A small cast hood covers the backup battery on a robot's base. Seal the joint between hood and base against dust and splashes, IP54.

The hood's rim is a rectangle, 95 × 150 mm outside and 4 mm wide, with 4 mm outer corners. It faces a flat machined seat that is slightly larger all round. Two posts stop the hood with its rim 3.4 mm above the seat, so that gap is fixed. The posts are about 8 mm across and stand inside the rim on its long centre line, 64 mm either side of the middle. Only two M4 screws pull the hood down.

The hood is opened every few years to change the battery, and the seal should survive that. We build 400 robots a year, with one seal in each.

Two small screws must close a joint nearly half a metre round, so the seal has to be soft. Closed-cell EPDM foam yields easily, keeps water out and recovers when the hood is opened.

The gap is fixed at 3.4 mm. Foam 5 mm thick is squeezed by 1.6 mm there, or 32%. That leaves enough pressure to follow small errors in the seat without crushing the foam.

The outline is 97 × 152 mm and the window 85 × 140, which makes a band 6 mm wide. It shows 1 mm on each side of the 4 mm rim, so the rim still lands fully on foam if the gasket is laid slightly off. The posts clear the window's edge by about 2 mm. A simple die cuts the ring in one piece, without corner joints that could leak.

CAD program (CadQuery, mm):

```python
"""Hood gasket."""

import cadquery as cq

HOOD_L = 95
HOOD_W = 150
HOOD_WALL = 4
FOAM_T = 5
HOOD_INSIDE = (HOOD_L - 2 * HOOD_WALL, HOOD_W - 2 * HOOD_WALL, 3)
HOOD_GASKET, HOOD_WINDOW = (HOOD_L + 2, HOOD_W + 2, 4), (HOOD_INSIDE[0] - 2, HOOD_INSIDE[1] - 2, 3)


def panel(w, h, r, thickness):
    return cq.Workplane("XY").rect(w, h).extrude(thickness).edges("|Z").fillet(r)


result = panel(*HOOD_GASKET, FOAM_T).cut(panel(*HOOD_WINDOW, FOAM_T))
```
